- Sets the preload of two large ball bearings in a drive wheel, about 2 kN.
- Sits between the end face of a fixed hollow spigot and the recess of a clamp ring. The clamp ring also presses on the outer bearing's inner ring.
- Spigot face: 115 mm inside, 138 mm outside after its chamfer.
- Clamp ring recess: 140 mm diameter; nominal gap to the spigot's face 0.5 mm, before the bearings' play is taken up.
- Six M5 screws on a 127 mm circle pass through and pull the joint tight.
- The gap varies from wheel to wheel with the bearings and the turned lengths; the fitter must be able to match it.
- One per wheel, 600 wheels a year; it lies outside the grease seal, in indoor air.

The screws should pull the clamp ring hard against the spigot, while the bearings see only the chosen preload. A solid shim does that: a thicker one holds the ring further off and lowers the preload, a thinner one raises it. A 0.5 mm ring, which just fills the nominal gap, gives no preload, though. Each bearing (61828 C3, 10 mm balls) has about 0.1 mm of play to take up first, so the wheel would be left loose by about 0.2 mm. From there 2 kN takes only about 0.04 mm more: some 225 N on each of about 26 balls, at about 20°, moves each bearing 0.022 mm. An error of 0.01 mm shifts the preload by about a third, so a few sheet thicknesses can't set it.

The shim is therefore a set: the 0.5 mm ring, on which the play is read, and thin rings of the same outline, 0.02, 0.05, 0.1 and 0.2 mm thick. The program lists all five thicknesses and builds one ring at a time: the 0.5 mm ring, or a thin one if its thickness is picked instead. The fitter tightens the joint on the 0.5 mm ring and reads the wheel's play along its axis with a dial gauge. A pack of thin rings then replaces it, as thick as the 0.5 mm ring less the play and less 0.04 mm: usually near 0.25 mm. With up to two 0.02 mm rings in it, the pack comes within 0.01 mm of that sum. If there is no play, a 0.2 mm ring is added and the play is read again; the pack is then reckoned from both rings, 0.7 mm, instead of 0.5 mm.

Each ring is 115 mm inside and 139 mm outside. It covers the whole spigot face and drops into the 140 mm recess with 0.5 mm to spare all round. The 5.5 mm screw holes lie in the middle of its width, with 3.25 mm of steel on either side, so the 0.5 mm ring stays flat and is easy to handle. The thinnest rings crease easily, and a creased one is thrown away. The screws also keep it centred.

It is only squeezed, so plain DC01 sheet will do. Its thickness is even across one ring but can differ by a few hundredths from sheet to sheet, so the fitter measures the ring and the pack with a micrometer. Laser cutting makes the 0.5 mm ring without a tool; its burrs must be stoned off both faces, or they hold the clamp ring off. The thin rings are etched from steel shim strip to the same outline, also without a tool and with no burr, which suits a few hundred of each.

CAD program (OpenSCAD, mm):

```openscad
// Wheel shim.

$fn = 360;

CLEARANCE = 5.5;  // M5
SHIM_SET = [0.5, 0.2, 0.1, 0.05, 0.02];  // the wheel's play is read on the first; a pack of the others then replaces it
WHEEL_SHIM = [115, 139, SHIM_SET[0]];  // pick 1 to 4 for a thin ring
SPIGOT_SCREW_R = 63.5;

module bolt_circle(radius, count, start = 0) {
    for (k = [0 : count - 1])
        rotate(start + 360 * k / count)
            translate([radius, 0])
                children();
}

module shim() {
    linear_extrude(height = WHEEL_SHIM[2])
        difference() {
            circle(d = WHEEL_SHIM[1]);
            circle(d = WHEEL_SHIM[0]);
            bolt_circle(SPIGOT_SCREW_R, 6)
                circle(d = CLEARANCE);
        }
}

shim();
```
